On a saw's carriage a crosscut fence swings about a post, and a pin that is pushed up from below stops it square. This bush holds the pin and lets the user trim the stop. Depths are from the carriage's top.

1. The bush sits in a 22 mm hole through 21.5 mm of cast iron, its centre 216 mm from the post's axis along the fence.
2. It should trim the fence by at least 0.8 degrees each way.
3. An M8 set screw comes in from the side, 11 mm deep, and locks it.
4. The pin has an 8 mm shank and a 10 mm head, 9 mm long, that tapers to the shank at about 31 degrees to the horizontal. At rest it must lie flush, and it must rise 6 mm and fall by its own weight.
5. The fence presses the pin sideways with about 65 N.
6. Nothing may stand above the top. 1,500 are needed a year.

Turning an off-centre bore is the simplest fine adjustment that a set screw can lock. The bore stands 4 mm off centre. At 216 mm from the post this gives atan(4/216) = 1.06 degrees each way, above the 0.8 asked for.

Below its collar the outside is 21.95 mm, so it turns by hand in its 22 mm hole, and its length matches the iron's 21.5 mm. The upper 9 mm of the bore is 10.2 mm wide for the pin's head. A short cone below is the seat that brings the head flush. The rest is reamed to 8.03 mm, free enough for the pin to drop.

Beside the head the thinnest wall is 1.9 mm. The set screw's axis lies lower down, where it is 3 mm.

A collar 25 mm wide over the top 3 mm holds the bush up, as it reaches 1.5 mm past the hole's edge all round. With a plain outside only the set screw would hold it: the hole is 0.05 mm wider, so when the screw is slackened to trim the fence, the bush could drop through with its pin. The carriage's designer is asked for a counterbore 25.1 mm wide and 3 to 3.1 mm deep at the top of each hole that takes the bush. The collar is turned no thicker than 3 mm, so it doesn't stand above the top.

All of it is lathe work, with the bore cut off centre, so free-cutting steel 11SMnPb30 suits it. It is blackened, as a thicker coating would take up some of the play.

CAD program (CadQuery, mm):

```python
"""Eccentric bush."""

import cadquery as cq

NOTCH = 21.5
STOP_D = 22
STOP_THROW = 4
STOP_HEAD = 9
COLLAR_D = 25
COLLAR_H = 3

# seat of the pin's head
seat = (
    cq.Workplane("XZ", origin=(STOP_THROW, 0, 0))
    .polyline([
        (0, 0),
        (5.1, 0),
        (5.1, -STOP_HEAD),
        (4.015, -STOP_HEAD - 0.65),
        (4.015, -NOTCH),
        (0, -NOTCH),
    ])
    .close()
    .revolve(360, (0, 0, 0), (0, 1, 0))
)

# rests in the iron's counterbore and holds the bush up
collar = cq.Workplane("XY").circle(COLLAR_D / 2).extrude(-COLLAR_H)

bush = cq.Workplane("XY").circle((STOP_D - 0.05) / 2).extrude(-NOTCH).union(collar).cut(seat)

result = bush
```
